In an air-cooled reactor, each coil surrounds an upright steel leg wrapped in paper. This part stands between them, keeps the coil off the leg and leaves a duct for rising air.

- Three places a unit: at the middle of a leg's front, where the gap from paper to coil is 8 mm.
- Six places: in pairs on one side of a leg, 21 mm either side of its middle. The gap there is 11 mm, and a pair of wedges, 3 mm thick together, is driven in between this part and the coil.
- Heights from the seat under the coils: the coil's face runs from 0 to 112 mm, from 4.75 to 117 mm, from 10 to 112 mm or from 9.5 to 121.5 mm, by position. The upper yoke is at 147 mm.
- Each may block 14 mm of the duct's width.
- Load: 110 N across the gap, twice a coil's weight, if the unit is tipped.
- The coil reaches 170 °C and is tested at 3,000 V to the core. Dust settles, so the surface path from coil to leg should be long for the gap.
- One design for all nine places; 10,800 a year.

All nine places need 8 mm: the front gap as it is, and the side gap of 11 mm less 3 mm of wedges. One constant section therefore serves, and a bought pultruded length only has to be sawn. Glass-polyester insulates, and it is ordered in a 200 °C grade for a coil at 170 °C.

The section is 10 mm wide and 8 mm deep, with 1 mm corners. That leaves 8 mm of flat on each bearing face, and 32 mm of open duct between the two sticks of a pair. A flute of 2 mm radius along each side makes the surface path from coil to leg about 1.8 mm longer than a plain side would.

The flutes leave a waist of 6.5 mm. Behind the shortest coil face it carries 110 N / (6.5 × 102 mm²) = 0.17 MPa, so strength does not set the size.

At 114 mm long it backs the whole of the lower coil faces and at least 104.5 mm of the others. It ends 33 mm below the upper yoke.

CAD program (CadQuery, mm):

```python
"""Stick."""

import cadquery as cq

STICK_WIDTH = 10
STICK_DEPTH = 8
STICK_WAIST = 6.5
STICK_CORNER = 1
STICK_LENGTH = 114


def dogbone(depth):
    """Section of a spacer stick, which bears on y = 0 and y = depth."""
    flute = depth / 4
    x = STICK_WAIST / 2 + flute
    return (
        cq.Sketch()
        .push([(0, depth / 2)])
        .rect(STICK_WIDTH, depth)
        .reset()
        .vertices()
        .fillet(STICK_CORNER)
        .reset()
        .push([(-x, depth / 2), (x, depth / 2)])
        .circle(flute, mode="s")
        .reset()
    )


depth = STICK_DEPTH

stick = cq.Workplane("XY").placeSketch(dogbone(depth)).extrude(STICK_LENGTH)

result = stick
```
